Twelve M8 socket screws on a 62 mm circle fasten the output of a robot's elbow reducer to a cast aluminium casing (A356-T6), each pulled up to about 18 kN. Their heads, 13 mm across and 8 high, sit at the bottom of an 80 mm bore, and this part goes between heads and casting so that the screws keep their tension for years. The bore is 17 mm deep from the face on which the motor is bolted, and the motor's pilot reaches 5 mm into it. A 32 mm hole through the middle must stay free for the input gear. 300 a year, in a greased, closed room.

Without help, each head presses on π/4 × (13² − 9²) = 69 mm² of casting. At 18 kN that is 260 MPa, more than A356-T6 bears, and the heads would sink in.

Twelve thick washers would crowd each other, since the holes are only 16 mm apart. One ring under all of them is simpler and can't be left out at one screw. At 79 mm outside and 41 inside, less its holes, it offers 2,800 mm², which would mean 77 MPa if all of it pressed evenly. But 3 mm of steel spreads each head's load at only about 30°, from 13 mm across to 16.5. That is π/4 × (16.5² − 9²) = 150 mm² a screw, so the pressure under the heads falls to about 120 MPa, still below the 165 MPa that A356-T6 bears at the least before it yields.

The height is tight: 17 − 5 − 8 leaves 4 mm, and 3 mm of ring keeps one millimetre free of the motor. It is laser-cut from C45 plate, deburred and oiled, with 9 mm holes. The outer edge clears the bore by half a millimetre, so it drops in.

The part in FreeCAD (millimetres):

```python
"""J3 carrier ring, drawn in its place about the y axis, with the motor on the +y side: the motor's face is y = -3 and the bore's floor y = -20."""

import math
import FreeCAD as App
import Part
from FreeCAD import Vector

CLEARANCE = {3: 3.4, 4: 4.5, 5: 5.5, 6: 6.6, 8: 9, 10: 11, 12: 13.5}


def polar(radius, angle):
    return radius * math.cos(math.radians(angle)), radius * math.sin(math.radians(angle))


def circle(diameter, count, start=0):
    return [polar(diameter / 2, start + 360 * k / count) for k in range(count)]


pilot = 80  # of the motor
height = 31  # of the reducer
carrier_holes = (62, 12, 8)  # circle, count, thread
FIRST_HOLE = 15  # the angle of each circle's first hole
CARRIER_RING = 3

ELBOW_FACE_Y = -64
J3_CARRIER_Y = ELBOW_FACE_Y + height
grip = 13 + CARRIER_RING

across, count, size = carrier_holes
y = J3_CARRIER_Y + grip - CARRIER_RING
axis = Vector(0, 1, 0)

ring = Part.makeCylinder(pilot / 2 - 0.5, CARRIER_RING, Vector(0, y, 0), axis)
cuts = [Part.makeCylinder(across / 2 - 1.3 * size, CARRIER_RING + 2, Vector(0, y - 1, 0), axis)]
for x, z in circle(across, count, FIRST_HOLE):
    cuts.append(Part.makeCylinder(CLEARANCE[size] / 2, CARRIER_RING + 2, Vector(x, y - 1, z), axis))

result = ring.cut(cuts)
Part.show(result)
```
